Two poles of a 230 V heater, 10 mm apart, are housed and insulated here. From the middle between them (y back from the heater's nose, z up from its underside), each pole has a C-shaped busbar, 7.8 mm wide, at y 4.3 to 22.8, z 8.2 to 30.3. It has a tang 2.4 mm wide and 0.9 mm long in front at its foot, and a 2.8 x 0.8 mm tab to the rear at z 26. Two wires per pole, 4.6 mm apart, with collars up to 4 mm, run in under the busbar's roof at z 29.5. There spring tongues rise at 52° and meet the roof at y 16.5. A release tab per pole turns on a 1.6 x 8 mm axle at y 15.8, z 32, 14° down. The heater's front wall, 2.4 mm thick, reaches up to z 22; ribs stand behind y 24.2 and above z 32. A wire may be pulled with 50 N. V-0 is required.

Snap latches and thin insulating walls call for a tough plastic, so this is unfilled V-0 PA6, injection moulded. Both chambers open downward along the pull, and a slide forms the tunnels and latches.

Each busbar goes in from below. Its tang bends an arm 10 mm long and 1.2 mm thick by 0.6 mm, a strain near 1.5 %, and snaps into an opening. A solid wall of at least 1.3 mm parts the two chambers.

Every wire has its own tunnel, 4.2 x 4.8 mm at the mouth. Behind y 13.5 it narrows to a 2.5 x 2.7 mm throat, which stops the collar and leads the bare end to the clamp. The tunnels' rear end slants 0.3 mm above the tongues and backs them when a wire is pulled. Below z 22.2 the front steps back behind the heater's wall, which takes that pull.

The axle seats are open at the top, so the tabs go in from above.

The model, in CadQuery:

```python
"""Terminal body."""

from math import cos, radians, sin, tan
import cadquery as cq

SEAM = 22
DRAFT = 1
WALL = 2.4
RIB_DRAFT = 0.5
PLAY = 0.2
LEDGE = 32
POLE = 10
TERMINAL_W = 2 * POLE
TERMINAL_FRONT = 0.2
ENTRY_PITCH, ENTRY_W, ENTRY_H, ENTRY_Z = 4.6, 4.2, 4.8, 28.5
COLLAR_STOP, GUIDE_END, GUIDE_Z = 13.5, 14.6, 25.5  # each wire has its own tunnel, which ends in a funnel at the clamp
TUNNEL = [(TERMINAL_FRONT, ENTRY_Z, ENTRY_W, ENTRY_H), (COLLAR_STOP, ENTRY_Z, 4.1, 4.3), (GUIDE_END, 28.15, 2.5, 2.7)]  # y, z, wide, high
PIT_D, PIT_Z, SPLIT_W = 1.1, 25.9, 0.5  # a blind hole under each pair of entries, a groove between the poles
TERMINAL_BACK = 24.2
TERMINAL_FOOT = 6.4
CHAMBER_W, CHAMBER_FRONT, CHAMBER_BACK = 8.2, 4.2, 22.8
LATCH_W, LATCH_H, LATCH_GAP, TANG_W, TANG_L = 5.2, 10, 1, 2.4, 0.9  # an arm of each chamber snaps over the busbar's tang
FLARE = 2 * (LEDGE - TERMINAL_FOOT) * tan(radians(RIB_DRAFT))
BUS_T = 0.8
BUS_FRONT = 4.3
BUS_FLOOR = 9
BUS_ROOF = 29.5
TAIL_W = 2.8
TAIL_Z = 26
SPRING_T = 0.6
SPRING_R = 3
TONGUE_ANGLE = radians(52)
LOOP_R = SPRING_R + SPRING_T
LOOP = cq.Vector(0, BUS_FRONT + LOOP_R, BUS_FLOOR + LOOP_R)
ALONG = cq.Vector(0, cos(TONGUE_ANGLE), sin(TONGUE_ANGLE))
ACROSS = cq.Vector(0, -sin(TONGUE_ANGLE), cos(TONGUE_ANGLE))
TONGUE_ROOT = LOOP + ACROSS * LOOP_R
TONGUE_L = (BUS_ROOF - TONGUE_ROOT.z) / ALONG.z
TONGUE_TIP = TONGUE_ROOT + ALONG * TONGUE_L
TAB_NECK = 5.6
AXLE, AXLE_D, AXLE_L, BEARING_L, BEARING_TOP = cq.Vector(0, 15.8, LEDGE), 1.6, 8, 4, 32.9
NECK_BED, NECK_ROOF = [(9.5, LEDGE), (13, 31.3), (AXLE.y, 31.3)], 34.95  # room under and over the hub
SIDES = (-1, 1)
CORNERS = [(sx, sy) for sy in SIDES for sx in SIDES]


def block(x, y, wide, long, root, tip, draft=RIB_DRAFT):
    """A rib or pocket that narrows from the height root to the height tip."""
    return cq.Workplane("XY", origin=(x, y, root)).rect(wide, long).extrude(tip - root, taper=draft)


def facing_front(x, y, z):
    """A workplane on the terminal, whose normal runs in with the wires."""
    return cq.Workplane(cq.Plane((x, y, z), (-1, 0, 0), (0, 1, 0)))


def terminal_entries():
    """Wire tunnels, blind holes, the groove between the poles, and the slits and eyes of the latches."""
    pits = (
        facing_front(0, TERMINAL_FRONT, PIT_Z)
        .pushPoints([(s * POLE / 2, 0) for s in SIDES])
        .circle(PIT_D / 2)
        .pushPoints([(0, LEDGE / 2)])
        .rect(SPLIT_W, LEDGE)
        .extrude(2 * SPLIT_W, taper=3 * DRAFT)
    )
    latches = (
        facing_front(0, WALL, TERMINAL_FOOT)
        .pushPoints([((pole * POLE + side * (LATCH_W + LATCH_GAP)) / 2, 0) for pole, side in CORNERS])
        .slot2D(2 * LATCH_H, LATCH_GAP, 90)
        .pushPoints([(s * POLE / 2, BUS_FLOOR - BUS_T / 2 - TERMINAL_FOOT) for s in SIDES])
        .rect(TANG_W + 3 * PLAY, BUS_T + 2 * PLAY)
        .extrude(CHAMBER_FRONT - WALL, taper=DRAFT)
    )
    entries = pits.union(latches)
    for pole, side in CORNERS:
        x = (pole * POLE + side * ENTRY_PITCH) / 2
        sections = [facing_front(x, y, z).slot2D(high, wide, 90).val() for y, z, wide, high in TUNNEL]
        entries = entries.union(cq.Workplane(obj=cq.Solid.makeLoft(sections, True)))
    return entries


def terminal_chambers():
    """One room for each pole, open below, with a ramp on the latch and a slot for the busbar's tab."""
    roof, bevel = BUS_ROOF + BUS_T + PLAY, TONGUE_TIP + ACROSS * (1.5 * PLAY)
    low = bevel + ALONG * ((GUIDE_Z - bevel.z) / ALONG.z)
    high = bevel + ALONG * ((GUIDE_END - bevel.y) / ALONG.y)
    x = POLE / 2
    guide = (  # the tunnels' block, which backs the tongues when a wire is pulled
        cq.Workplane("YZ")
        .polyline([(0, GUIDE_Z), (low.y, low.z), (high.y, high.z), (GUIDE_END, LEDGE), (0, LEDGE)])
        .close()
        .extrude(POLE, both=True)
    )
    return (
        block(x, (CHAMBER_FRONT + CHAMBER_BACK) / 2, CHAMBER_W + FLARE, CHAMBER_BACK - CHAMBER_FRONT + FLARE, TERMINAL_FOOT, roof)
        .union(block(x, TERMINAL_BACK, TAIL_W + 2.7, 3 * WALL, TERMINAL_FOOT, TAIL_Z + BUS_T, 3 * DRAFT))
        .union(block(x, BUS_FRONT, TANG_W + 2 * TANG_L, 2 * TANG_L + PLAY, TERMINAL_FOOT, TERMINAL_FOOT + 1.2, 35))
        .cut(guide)
        .mirror("YZ", union=True)
    )


front = cq.Workplane("XZ", origin=(0, TERMINAL_FRONT, 0)).rect(2 * TERMINAL_W, 4 * LEDGE).extrude(2 * TERMINAL_BACK)
step = cq.Workplane("XY").box(2 * TERMINAL_W, 2 * (WALL + 2 * PLAY), SEAM, centered=(True, True, False))
body = (
    block(0, 0, TERMINAL_W + FLARE, 2 * TERMINAL_BACK, TERMINAL_FOOT, LEDGE)
    .cut(front)
    .cut(step.translate((0, 0, PLAY)))  # steps back behind the lower shell's wall
    .union(block(0, AXLE.y, TERMINAL_W, BEARING_L, LEDGE, BEARING_TOP))
    .cut(terminal_chambers())
    .cut(terminal_entries())
)
for s in SIDES:
    pole = cq.Workplane("YZ", origin=(s * POLE / 2, 0, 0))
    # the tabs' stems and toes go in here
    stem = block(s * POLE / 2, (GUIDE_END + CHAMBER_BACK) / 2, TAB_NECK + 2 * PLAY, CHAMBER_BACK - GUIDE_END, BUS_ROOF, BEARING_TOP, 0)
    # seats of the axles
    seat = (
        pole.pushPoints([(AXLE.y, AXLE.z + 1)])
        .slot2D(2 + AXLE_D + PLAY, AXLE_D + PLAY, 90)
        .extrude(AXLE_L / 2 + PLAY, both=True)
    )
    neck = (
        cq.Workplane("YZ", origin=(s * POLE / 2, 0, 0))
        .polyline([*NECK_BED, (AXLE.y, NECK_ROOF)])
        .close()
        .extrude(TAB_NECK / 2 + PLAY, both=True)
    )
    body = body.cut(stem).cut(seat).cut(neck)

result = body
```
